Design the fixed half of a swivel that carries an electronics module on a motor, turned by hand. Datum: the motor's pad, z = 0, on the swivel axis; 0° is rearward. Sizes in mm.

- Pad: 25.4 bore, 11 deep, M2.5 threads on a 24 square, O-ring 26 x 1 round the bore. The nearest pad edge is 15 away.
- Module: underside at z = 5. Its hollow neck is 23 across down to z = 2.5, then 22.3 down to z = -1.4, with an O-ring that runs in a 22.4 bore. A rubber friction sleeve follows to z = -4.2, 23.2 across when free, also to run at 22.4. Below, the neck is 19.1. A snap ring springs out to 19.9, its top at z = -8.65, and must close itself on the way in.
- Stop: the module has a tooth 40° wide at 0°, out to radius 14.3, down to z = 2.6. It must swing from -100.5° to 169.5° and withstand 10 Nm.

Splash outside. 15,000 a year.

Socket, seal groove and stop all belong in one piece, and the bore must be smooth for an O-ring. Zinc die-casting forms the lot, and one boring cut finishes the socket.

The foot is a 30 mm square plate, 2.4 mm thick, with a sleeve of 25.1 mm that hangs 9.6 mm into the pad's bore. A groove 0.8 mm deep squeezes the 1 mm O-ring by a fifth.

The socket is 22.4 mm wide for O-ring and friction sleeve. Below them a funnel narrows from 21.4 to 19.2 mm. It catches the snap ring wherever it hangs and closes it. At z = -8.6 the bore opens to 20 mm, where the ring springs out and holds the neck in.

The swing is 270° and the tooth takes 40°, which leaves 50° for a raised arc, centred at 214.5°. Tooth and arc meet over about 2.7 x 2.2 mm. 10 Nm at 13 mm radius is 770 N, or 130 MPa, which zinc bears.

CAD program (CadQuery, mm):

```python
"""Module foot."""

from math import cos, radians, sin
import cadquery as cq

CLEARANCE = {2: 2.4, 2.5: 2.9, 3: 3.4}
SWIVEL_RANGE = 270
SWIVEL_GAP = 2.6
TOOTH_ARC, STOP_R, STOP_PLAY = 40, 14.3, 0.2  # tooth and stop bear 10 Nm
LAND_D = 22.4
LAND_L = 3.8
NECK_D = 19.2
SWIVEL_PLAY = 0.1
FRICTION_H = 2.8
WEB_T = 4.4
FUNNEL_D = 21.4
FUNNEL_L = 1.6
SNAP_RING_T = 1
SNAP_RING_W = 0.8
SWIVEL_L = LAND_L + FRICTION_H + WEB_T
STOP_ARC = 360 - SWIVEL_RANGE - TOOTH_ARC
MODULE_RANGE = (-100.5, 169.5)
FOOT_W = 30
FOOT_H = 2.4
FOOT_SCREW_GRID = 24
FOOT_HOLE_D = 25.4
FOOT_GLAND = 0.8


def polar(r, angle):
    return r * cos(radians(angle)), r * sin(radians(angle))


def section(*corners, z=0):
    """A half section (r, z), revolved about Z."""
    return (cq.Workplane("XZ", origin=(0, 0, z))
            .polyline(corners).close()
            .revolve(360, (0, 0, 0), (0, 1, 0)))


def inside(contour, z=0):
    """The revolved half section between a contour and the axis."""
    return section((0, contour[0][1]), *contour, (0, contour[-1][1]), z=z)


NECK_R = (NECK_D - SWIVEL_PLAY) / 2
SOCKET_L = SWIVEL_L + SNAP_RING_T
RECESS_R = NECK_R + SNAP_RING_W / 2 + 0.05
# the socket, and under it the recess that keeps the open snap ring central
SOCKET_CONTOUR = [(LAND_D / 2 + 0.4, SWIVEL_GAP), (LAND_D / 2 + 0.4, 0), (LAND_D / 2, -0.7), (LAND_D / 2, -LAND_L - FRICTION_H),
                  (FUNNEL_D / 2, -LAND_L - FRICTION_H), (NECK_D / 2, -LAND_L - FRICTION_H - FUNNEL_L), (NECK_D / 2, -SWIVEL_L),
                  (RECESS_R, -SWIVEL_L), (RECESS_R + 0.02, -SOCKET_L)]


def stop_arc(heading, z):
    """The raised arc of a collar, about that heading."""
    start, end = heading - STOP_ARC / 2, heading + STOP_ARC / 2
    return (cq.Workplane("XY", origin=(0, 0, z))
            .moveTo(*polar(STOP_R, start))
            .threePointArc(polar(STOP_R, heading), polar(STOP_R, end))
            .lineTo(*polar(10, end))
            .threePointArc(polar(10, heading), polar(10, start))
            .close()
            .extrude(SWIVEL_GAP - STOP_PLAY, taper=1))


FOOT_STOP = sum(MODULE_RANGE) / 2 + 180
FOOT_SLEEVE_R, FOOT_RING_BORE = FOOT_HOLE_D / 2 - 0.15, 26

plate = cq.Sketch().rect(FOOT_W, FOOT_W).vertices().fillet(3)
sleeve = inside([(FOOT_SLEEVE_R - 0.15, FOOT_H - SOCKET_L), (FOOT_SLEEVE_R, 0)])

groove = FOOT_RING_BORE / 2
gland = section((FOOT_SLEEVE_R, 0), (groove + 1.2, 0), (groove + 1.15, FOOT_GLAND), (FOOT_SLEEVE_R + 0.05, FOOT_GLAND))

screw_hole = cq.Solid.makeCone(CLEARANCE[2.5] / 2 - 0.1, CLEARANCE[2.5] / 2, FOOT_H)
screw_holes = (cq.Workplane("XY")
               .rarray(FOOT_SCREW_GRID, FOOT_SCREW_GRID, 2, 2)
               .eachpoint(lambda loc: screw_hole.moved(loc)))

result = (cq.Workplane("XY")
          .placeSketch(plate)
          .extrude(FOOT_H, taper=3)
          .union(sleeve)
          .cut(gland)
          .cut(screw_holes)
          .union(stop_arc(FOOT_STOP, FOOT_H))
          .cut(inside(SOCKET_CONTOUR, z=FOOT_H)))
```
